First gear on the motor of a walking toy. It turns at 8,000 rpm, close to a child's ear, and 60,000 are needed a year.

All lengths are from the motor's front face, along its shaft.
- The steel shaft is plain, 2 mm across, and ends at 9.5 mm. The motor's bearing boss ends at 1.6 mm.
- It drives a crown wheel of 30 teeth, module 0.5, at 3 to 1. The wheel's axis crosses the shaft squarely at 15.5 mm, and its teeth lie from 6.9 to 8.3 mm. Their tips are 2.2 mm from the shaft's axis, their roots 3.3 mm.
- Another gear on the wheel's axis begins at 12.4 mm.
- The motor gives 0.8 mN m running and about 2.7 mN m stalled.
- It is fitted in one stroke, without a gauge.

Three to one against 30 teeth means 10 teeth of module 0.5. So few teeth are weak at the root, so the profile is shifted out by 0.2 module. The tip radius becomes 3.1 mm and the root 1.95 mm, which leaves 0.2 mm or more to the crown wheel on both sides.

Acetal runs quietly on a plastic wheel, and even the stalled motor loads a tooth with only 2.7 / 2.5 = 1.1 N. The teeth are moulded complete.

The bore is 1.96 mm on a 2 mm shaft, a press fit of 0.04 mm over 3.7 mm of length behind the lead-in, with almost 1 mm of plastic left under the teeth. Its grip after long storage needs a test. The far end is closed by a 0.9 mm floor. The pinion is pushed on until the shaft meets it, and then covers 5.5 to 10.4 mm, well past the crown teeth at both ends.

CAD program (build123d, mm):

```python
"""Pinion. Drawn from its open end, which stands 5.5 mm from the motor's front face; z runs away from the motor."""

import math
from build123d import *

DRAFT = 0.7
LEAD = 0.4  # chamfers that lead a pin into its hole


def toward(start, length, degrees):
    """The point at a length and an angle from another."""
    return (start[0] + length * math.cos(math.radians(degrees)), start[1] + length * math.sin(math.radians(degrees)))


MODULE = 0.5
SHIFT = 0.2
BACKLASH = 0.1
PINION = 10
PINION_LENGTH, PINION_BORE, PINION_FLOOR = 4.9, 1.96, 0.9  # it is pressed on until the shaft meets its floor


def post(at, d, z0, z1, draft=DRAFT):
    """A round post, d across at z0 and narrowing by the draft toward z1."""
    base, high = Plane((*at, z0), x_dir=(1, 0, 0), z_dir=(0, 0, z1 - z0)), abs(z1 - z0)
    return Solid.make_cone(d / 2, d / 2 - high * math.tan(math.radians(draft)), high, base) if draft else Solid.make_cylinder(d / 2, high, base)


def funnel(at, d, z, way, lead=LEAD):
    """The chamfer at the mouth of a hole that runs from z along +z (way 1) or -z."""
    return post(at, d + 2 * lead, z, z + way * (lead + 0.1), 45)


def cut(*solids):
    add(list(solids), mode=Mode.SUBTRACT)


def spur(teeth, shift, z0, z1):
    """An involute gear of 20 degrees with a tooth on +x; the wheels' teeth are thinned by the backlash."""
    pitch, slope = MODULE * teeth / 2, math.radians(20)
    base, root, tip = pitch * math.cos(slope), pitch + MODULE * (shift - 1.3), pitch + MODULE * (shift + 1)
    involute = lambda r: math.sqrt(max((r / base) ** 2 - 1, 0)) - math.acos(min(base / r, 1))
    half = lambda r: math.degrees((math.pi / 2 + 2 * shift * math.tan(slope) - BACKLASH / MODULE * (teeth > PINION)) / teeth + involute(pitch) - involute(r))
    foot, edges = max(base, root), []
    for k in range(teeth):
        point = lambda r, way, k=k: (*toward((0, 0), r, 360 * k / teeth + way * half(r)), z0)
        for way in (-1, 1):
            edges.append(Edge.make_three_point_arc(*(point(r, way) for r in (foot, (foot + tip) / 2, tip))))
            if root < base:
                edges.append(Edge.make_line(point(root, way), point(base, way)))
        edges += [Edge.make_line(point(tip, -1), point(tip, 1)), Edge.make_line(point(root, 1), point(root, -1, k + 1))]
    return Solid.extrude(Face(Wire(edges)), (0, 0, z1 - z0))


with BuildPart() as pinion:
    add(spur(PINION, SHIFT, 0, PINION_LENGTH))
    cut(post((0, 0), PINION_BORE, 0, PINION_LENGTH - PINION_FLOOR, 0), funnel((0, 0), PINION_BORE, 0, 1, 0.3))

result = pinion.part
```
